Please design the end stop for the free end of a slide table's lead screw. When the table homes or overruns, the bronze nut runs against it with up to 83 N.

The screw's thread is 8 mm in diameter and ends in a square shoulder: take this as z = 0. Beyond it a spigot, 5 mm in diameter and 3 mm long, has an M3 thread 7.5 mm deep in its end.

The nut's flat face also arrives at z = 0. It is solid from 8.7 to 10.6 mm in diameter.

Everything moves inside a tube of 11 mm bore. The stop turns with the screw at up to 2,400 rpm while the tube slides past, and it should keep the screw's end from whipping. There are 22 mm of free length beyond the shoulder, fastener included. It runs in a trace of grease. One per slide, 3,000 a year.

The stop has to be wider than the nut's 8.7 mm mouth yet run free in an 11 mm tube. An outside diameter of 10.6 mm leaves 0.2 mm all round, which limits how far the screw's end can swing.

It is a plain ring, so it is turned from free-cutting steel bar and nickel plated against rust.

After 0.3 mm chamfers, the face touches the nut from 8.7 to 10 mm in diameter. That is 19 mm², and 83 N presses with about 4 MPa.

A recess of 5.1 mm centres the stop on the spigot. It is 3.3 mm deep against the spigot's 3 mm, so the ring clamps on the thread's shoulder and not on the spigot's end. The stop's position therefore follows the shoulder exactly. With a length of 5 mm, 1.7 mm remains under the head of the M3 screw, which passes through a 3.4 mm hole.

CAD program (CadQuery, mm):

```python
"""Origin stopper."""

import cadquery as cq

CLEARANCE = {2: 2.2, 2.5: 2.9, 3: 3.4, 4: 4.5, 5: 5.5}
EDGE = 0.3  # broken edges and lead-ins
TIP_D = 5
TIP_L = 3
ORIGIN_D, ORIGIN_L = 10.6, 5


stopper = (  # z = 0 meets the nut
    cq.Workplane("XY")
    .circle(ORIGIN_D / 2)
    .extrude(ORIGIN_L)
    .edges("%CIRCLE")
    .chamfer(EDGE)
    .faces("<Z")
    .workplane()
    .cboreHole(CLEARANCE[3], TIP_D + 0.1, TIP_L + 0.3)
    .faces("<Z")
    .edges(cq.selectors.RadiusNthSelector(0))
    .chamfer(EDGE)
)

result = stopper
```
